- Job: the upper half of a split clamp that holds a drone's arm in its hub. A lower half faces it across the tube's axis, which is the datum.
- Tube: carbon, 28 mm outside, 2 mm wall, with a 3.4 mm hole at its crown.
- Above: a 1.9 mm plate whose underside is 18.5 mm over the axis. Three M3 x 8 screws come down through it, one on the centre line and one 17 mm to each side. The middle one must also key the tube.
- From below: two M3 screws, 17 mm to each side, whose tips end 9.6 mm above the axis. They close the clamp.
- Worst load: the tube pushes up with 1.13 kN.
- Outdoors, with constant vibration.
- 1,920 a year.

I mill it from 6061 and anodise it. At 8 mm thick it presses on the tube with 1,130 / (28 x 8) = 5 MPa, and leaves 2.5 mm of metal on each side of an M3 thread. It is 42 mm wide, which leaves the same 2.5 mm outside the screws.

The split face stops 0.4 mm short of the axis, so that two halves have 0.8 mm to close and grip the tube before they meet. The bore's edges there are rounded by 0.5 mm to spare the carbon.

Each side column is tapped from both ends: 10 mm from the split face for the clamping screw and 7 mm from the top for the plate's screw. Their tips stay 2.8 mm apart. The crown is 4.5 mm thick and tapped through, so an 8 mm screw through the plate comes out 1.6 mm into the 2 mm tube wall. That keys the tube without reaching the wires inside.

The model, in FreeCAD:

```python
"""Upper clamp. Drawn bore up. Screws from under the bottom plate draw it onto the tube; the top plate has short screws of its own."""

import math
import FreeCAD as App
import Part
from FreeCAD import Vector

M3_CORE = 2.5
LEAD_IN = 0.5
TUBE_D = 28
CLAMP_T, CLAMP_W, CLAMP_H, CLAMP_GAP, CLAMP_SCREW_Y = 8, 42, 37, 0.8, 17
CLAMP_THREAD = (7, 10)  # of an upper clamp, for the top plate's screws and for the clamp screws


def clamp_outline():
    x = -CLAMP_T / 2
    top, bottom = -CLAMP_GAP / 2, -CLAMP_H / 2
    bore_y = math.sqrt((TUBE_D / 2) ** 2 - top ** 2)
    left, right = Vector(x, -bore_y, top), Vector(x, bore_y, top)
    sides = Part.makePolygon([
        right,
        Vector(x, CLAMP_W / 2, top),
        Vector(x, CLAMP_W / 2, bottom),
        Vector(x, -CLAMP_W / 2, bottom),
        Vector(x, -CLAMP_W / 2, top),
        left,
    ])
    bore = Part.Arc(left, Vector(x, 0, -TUBE_D / 2), right).toShape()
    return Part.Face(Part.Wire(sides.Edges + [bore]))


clamp = clamp_outline().extrude(Vector(CLAMP_T, 0, 0))

corners = [e for e in clamp.Edges
           if e.BoundBox.XLength > CLAMP_T / 2 and abs(e.CenterOfMass.y) > TUBE_D / 2]
clamp = clamp.makeFillet(1, corners)
bore_edges = [e for e in clamp.Edges
              if e.BoundBox.XLength > CLAMP_T / 2 and abs(e.CenterOfMass.y) < TUBE_D / 2]
clamp = clamp.makeFillet(LEAD_IN, bore_edges)

clamp = clamp.cut(Part.makeCylinder(3 / 2, CLAMP_H / 2, Vector(0, 0, -CLAMP_H / 2)))
for y in (CLAMP_SCREW_Y, -CLAMP_SCREW_Y):
    base = Vector(0, y, -CLAMP_H / 2)
    clamp = clamp.cut(Part.makeCylinder(M3_CORE / 2, CLAMP_H, base))
    clamp = clamp.cut(Part.makeCylinder(3 / 2, CLAMP_THREAD[0], base))
    clamp = clamp.cut(Part.makeCylinder(3 / 2, CLAMP_THREAD[1], Vector(0, y, -CLAMP_GAP / 2 - CLAMP_THREAD[1])))

result = clamp
Part.show(result)
```
